Closes a small video transmitter and holds its upper board, which has no other fixing. Datum: centre of the housing's underside, x left, y rear, z up, in mm.
- Housing: 33.5 square, corners R3.8, rim at z 10.7. Sunk M2 screws go into it on a 25.5 square.
- Upper board: top face at z 9.8, resting on posts round those screws.
- Six-pin socket on it, 8 x 4.25, up to z 12.7, at (2, −12.3). Six solder contacts in front of it, 1.85 apart about x 2, at y −15.45, must stay open from above.
- A hot supply at (7.5, −3) ends at z 11.45 and carries a 7 x 5 x 0.5 thermal pad.
- Card holder at (0, 8.8), up to z 11.2; the card, 11 wide and below z 11, comes out at the rear through a notch in the wall.
- A soft cable sleeve, 5.7 wide and 1.3 thick, leaves the right wall through a notch 6 wide, with its sill at z 8.1, at y −7.6, centred at z 8.65. It must not pull out.
- 10,000 a year.

The cover clamps, cools and closes, so I make it a single A380 casting, drilled and countersunk for its screws, then painted.

Four bosses, about 5 mm across, reach down from the roof to the board at z 9.8. The cover's rim starts at z 11, 0.3 mm above the housing's, so the screws load the bosses and clamp the board. A gap of 0.1 mm would be too small: the 0.8 mm board may be 0.08 mm thin and the step in each casting 0.05 mm off, so at worst the rims would meet with the bosses still 0.08 mm above the board, which would then be loose. The 0.3 mm leaves a gap of 0.12 mm at worst.

The roof is 1.2 mm thick with its inner face at z 11.8. That squeezes the thermal pad from 0.5 to 0.35 mm and clears the card holder by 0.6 mm. At the right wall a jaw comes down to z 9.15, where the sleeve's top would be at 9.3, and so presses 0.15 mm into it; the notch's sill presses 0.1 mm from below.

A stepped opening at the front frees the socket and the contacts, and a 0.1 mm relief at the rear lets the card pass. The top has a bevelled edge, a 0.15 mm label recess and three windows of 3 x 4.2 mm.

The part in build123d (millimetres):

```python
"""Transmitter cover."""

from functools import cache
from math import atan, degrees
from build123d import *

UP = (Align.CENTER, Align.CENTER, Align.MIN)
DOWN = (Align.CENTER, Align.CENTER, Align.MAX)
CUT = Mode.SUBTRACT
CORNERS = [(1, -1), (-1, -1), (-1, 1), (1, 1)]  # front left, front right, rear right, rear left
M2_CLEAR = 2.2
M2_SINK = 4.5
STACK_PITCH = 25.5  # the usual square of video units and control boards
STACK = [(sx * STACK_PITCH / 2, sy * STACK_PITCH / 2) for sx, sy in CORNERS]
TX_W = 33.5
TX_H = 13
TX_R = 3.8
TX_SEAM = 10.7
TX_WALL = 1.05
TX_DRAFT = 1
POST_Z = 9
VENT_DEPTH = 1.6
SOCKET_X = 2
SOCKET_Y = -12.3
SOCKET_W = 8
SOCKET_L = 4.25
NOTCH_W = 11.4
COVER_Z = TX_SEAM + 0.3  # the gap between the rims lets the bosses clamp the power board, even a thin one
COVER_BAND, COVER_BEVEL, COVER_T, COVER_BOSS_D = 0.5, 1.55, 1.2, 4.9
LABEL_W, LABEL_YS, LABEL_DEPTH, LABEL_RING = 29, (-9.3, 14.6), 0.15, 2.8
WINDOWS = [(-12.3 + 4.1 * k, -1.3) for k in range(3)]
WINDOW_SIZE = (3, 4.2)
HARNESS_Y = -7.6
CARD_NOTCH = (11.5, 9.9)
BOARD_T = 0.8
POWER_TOP = POST_Z + BOARD_T
CARD_RELIEF = 0.4
JAW = (1.1, 5.4, 9.15)


def at_z(z):
    return Plane.XY.offset(z)


TX_IN = TX_W / 2 - TX_WALL


def cover_openings():
    with BuildSketch(at_z(TX_H)) as openings:
        with Locations(*WINDOWS):
            RectangleRounded(*WINDOW_SIZE, 0.4)
        with Locations((SOCKET_X, SOCKET_Y + SOCKET_L / 2 + 0.5)):
            Rectangle(SOCKET_W + 0.4, 2 * SOCKET_L, align=(Align.CENTER, Align.MAX))
        with Locations((SOCKET_X, SOCKET_Y - SOCKET_L / 2)):
            Rectangle(NOTCH_W + 0.3, SOCKET_L, align=(Align.CENTER, Align.MAX))
    return openings.sketch


@cache
def cover_casting():
    roof = TX_H - COVER_T
    with BuildPart() as cover:
        with BuildSketch(at_z(COVER_Z)):
            RectangleRounded(TX_W, TX_W, TX_R)
        extrude(amount=COVER_BAND, taper=TX_DRAFT)
        bevel_h = TX_H - COVER_Z - COVER_BAND
        extrude(cover.faces().sort_by(Axis.Z)[-1], amount=bevel_h, taper=degrees(atan(COVER_BEVEL / bevel_h)))
        chamfer(cover.edges().group_by(Axis.Z)[0], 0.15)
        with BuildSketch(at_z(COVER_Z)):
            RectangleRounded(2 * TX_IN, 2 * TX_IN, TX_R - 1)
        extrude(amount=roof - COVER_Z, taper=35, mode=CUT)
        with BuildSketch(at_z(COVER_Z + COVER_BAND)):
            with Locations((-TX_IN - 0.3, HARNESS_Y)):
                RectangleRounded(JAW[0] + 0.1, JAW[1], 0.4)
        extrude(amount=JAW[2] - COVER_Z - COVER_BAND, taper=TX_DRAFT)
        # The bosses clamp the power board; the sunk screws centre the cover
        with Locations((0, 0, roof)):
            with GridLocations(STACK_PITCH + 0.5, STACK_PITCH + 0.5, 2, 2):
                Cone(COVER_BOSS_D / 2 - 0.05, COVER_BOSS_D / 2 + 0.05, roof - POWER_TOP, align=DOWN)
        with BuildSketch(at_z(TX_H)):
            with Locations((0, sum(LABEL_YS) / 2)):
                RectangleRounded(LABEL_W, LABEL_YS[1] - LABEL_YS[0], 1)
            with Locations(*STACK):
                Circle(LABEL_RING, mode=CUT)
        extrude(amount=-LABEL_DEPTH, mode=CUT)
        extrude(cover_openings(), amount=TX_SEAM - TX_H, taper=1, mode=CUT)
        with Locations((0, TX_W / 2, TX_SEAM)):
            Box(CARD_NOTCH[0], 2 * VENT_DEPTH, CARD_RELIEF, align=UP, mode=CUT)
    return cover.part


with BuildPart() as cover:
    add(cover_casting())
    with Locations(*[(x, y, TX_H) for x, y in STACK]):
        CounterSinkHole(M2_CLEAR / 2, M2_SINK / 2, counter_sink_angle=90)

result = cover.part
```
